We want to watch how lunar dust clings to a polymer surface that is pressed into the soil again and again. Each of the rover's four wheels gives up one space between two grousers for it, where the cameras can see it.

The rim is a plain cylinder, 196 mm in diameter and 80 mm wide. Fourteen grousers, 14 mm high and 1.5 mm thick, stand across its full width at even spacing; their roots blend into the rim with a 4.2 mm radius. A wheel presses on the ground with up to 53 N in tests on Earth. The sample must stay on through vacuum and strong sun, and must not stop the grousers from digging in. Eight a year.

A flat strip would have to be bent to the rim and would pull at its bond for the whole mission. So I make the patch as a piece of cylinder, printed in PA12 powder with its inner face at 98 mm radius. It lies on the rim without stress as it is bonded, over its whole back. But with heat PA12 grows about 0.08 mm per metre and kelvin more than the aluminium rim. Over 50 mm and 100 K that is 0.4 mm, or 0.2 mm at each end, and a hard glue would tear there. So the bond is a soft silicone of low outgassing, 0.3 mm thick, on primed faces: at the ends it shears by two thirds of its thickness, which such a rubber bears.

The space between two grousers is 44 mm along the rim, less nearly 5 mm at each end for the root radius. An arc of 15°, 26 mm, stays more than 4 mm clear of both blends, so the patch never rides up on them. Across the wheel it is 50 mm long and centred, with 15 mm of bare metal on each side to compare it with.

At 1 mm thick, on 0.3 mm of silicone, it leaves 12.7 of the grousers' 14 mm to dig in. Pressure is no concern, since the rim backs it everywhere.

The part in OpenSCAD (millimetres):

```openscad
// Sample patch. Lies on the rim between two grousers.

$fn = 720;

RIM_D = 196;
WHEEL_W = 80;
SAMPLE_L = 50;
SAMPLE_ARC = 15;
SAMPLE_T = 1;

rotate_extrude(angle = SAMPLE_ARC)
    translate([RIM_D / 2, -(WHEEL_W + SAMPLE_L) / 2])
        square([SAMPLE_T, SAMPLE_L]);
```
